At each loading corner of the base, three air lines pass through the front panel, and the same corner supports the frame. One part should do both jobs.

Datum: the side panel's inner face and the block's foot, in mm. Lower and upper frame bars are 40 apart.
- M4 screws enter from below and above, 32.4 from the side panel, and reach 9.0 and 8.1 into the block.
- A 3 mm pin stands 5.5 out of the lower bar, 20.4 from the side panel. All three are on the block's centre plane.
- Two M5 lines lie 8.4 from the side panel, at heights 11 and 29. One G1/8 line lies 23.4 from it, at height 20.
- Each line has a fitting on both faces. Threads are 3.5 long for M5 and 5.5 for G1/8.

Up to 40 width and 20 depth are free. Air is at 2.5 bar in the M5 lines, which must hold 6 bar, with vacuum in the other. Take 111 N downward. Left and right corners: 240 a year.

The block is milled from 6061-T6, 38.1 mm wide, 15.9 mm deep and 40 mm high. Its load is trivial; the threads set its size. Two G1/8 fittings take 11 mm of the depth and leave 4.9 mm between their ends.

Each port is a single thread right through. That makes the airway and both sockets in one operation, and the block can be turned half round to serve the other corner. Screws and pin lie on the centre plane for the same reason.

The M4 threads are 10.5 mm deep from each end. Seen from above, they stay 2.1 mm clear of the G1/8 port. The pin hole is 3.1 mm, 6.5 mm deep, with a lead-in: loose enough to drop on, and close enough to stop the block turning about its screw.

The model, in build123d:

```python
"""Port block.

Drawn for the corner at +x: x = 0 is the block's middle, with the side panel's inner face at x = 19.05.
The front panel is at -y, and z runs up from the block's foot.
BLOCK_X, BLOCK_DOWEL_X and the x of PORTS count from the middle of the base.
"""

import math
from build123d import *

G18 = 9.728  # ISO 228 G1/8
PITCH = {2.5: 0.45, 3: 0.5, 4: 0.7, 5: 0.8, 6: 1, 8: 2, G18: 0.907, 12: 1, 16: 1.5, 18: 1, 21: 1, 24: 1.5}  # 8 is the trapezoidal Tr8 x 2
DRILL_POINT = 140
LEAD_IN = 0.4
DOWEL_DEPTH = 5.5
BASE_W = 346
BAR = 19.05
FRAME_W = 15.875
BLOCK_H = 40  # corner blocks between the upper and lower bars
POST_X = (BASE_W - BAR) / 2
SIDE_X = POST_X + FRAME_W / 2  # inner face of the side panels
BLOCK_X, BLOCK_SCREW_DEPTH = 139, 10.5
BLOCK_DOWEL_X = 151
BLOCK_DOWEL_HOLE = 3.1
BLOCK_W = 38.1
BLOCK_MIDDLE = SIDE_X - BLOCK_W / 2
PORTS = [(163, 29, 5), (163, 11, 5), (148, 20, G18)]  # x, height on the block, thread: out, back, vacuum
UP = (0, 0, 1)
DOWN = (0, 0, -1)
RIGHT = (1, 0, 0)
FRONT = (0, -1, 0)
BACK = (0, 1, 0)
ON = (Align.CENTER, Align.CENTER, Align.MIN)
CUT = Mode.SUBTRACT


def at(point, z=UP, x=None):
    """A place whose z axis points along z, and its x axis along x."""
    return Location(Plane(point, x_dir=x or (BACK if abs(z[0]) > 0.9 else RIGHT), z_dir=z))


def half_section(*points):
    """Half of a turned section, as (radius, z)."""
    with BuildSketch(Plane.XZ) as section:
        with BuildLine():
            Polyline(*points, close=True)
        make_face()
    return section.sketch


def tap_drill(size):
    return round(size - PITCH[size] + 0.01, 1) if size > 2.5 else round(size - PITCH[size], 2)


def drill_depth(size, depth):
    """Full-size depth of the hole under a thread of that depth."""
    return round(depth + 1.5 * PITCH[size] + 0.1, 1)


def point_length(d, angle=DRILL_POINT):
    return d / 2 / math.tan(math.radians(angle / 2))


def tapped(size, depth, flat=False):
    """What tap and drill take out of a blind hole."""
    r, end = tap_drill(size) / 2, drill_depth(size, depth)
    with BuildPart() as hole:
        revolve(half_section((0, 0), (size / 2, 0), (size / 2, -depth), (r, -depth), (r, -end), (0, -end - (0 if flat else point_length(2 * r)))), Axis.Z)
    return hole.part


holes = PORTS

with BuildPart() as block:
    Box(BLOCK_W, FRAME_W, BLOCK_H, align=ON)
    for x, z, size in holes:
        with Locations(at((x - BLOCK_MIDDLE, 0, z), FRONT)):
            Hole(size / 2)
    with Locations(at((BLOCK_X - BLOCK_MIDDLE, 0, 0), DOWN), at((BLOCK_X - BLOCK_MIDDLE, 0, BLOCK_H))):
        add(tapped(4, BLOCK_SCREW_DEPTH), mode=CUT)
    with Locations(at((BLOCK_DOWEL_X - BLOCK_MIDDLE, 0, 0), DOWN)):
        CounterSinkHole(BLOCK_DOWEL_HOLE / 2, BLOCK_DOWEL_HOLE / 2 + LEAD_IN, DOWEL_DEPTH + 1, 90)

result = block.part
```
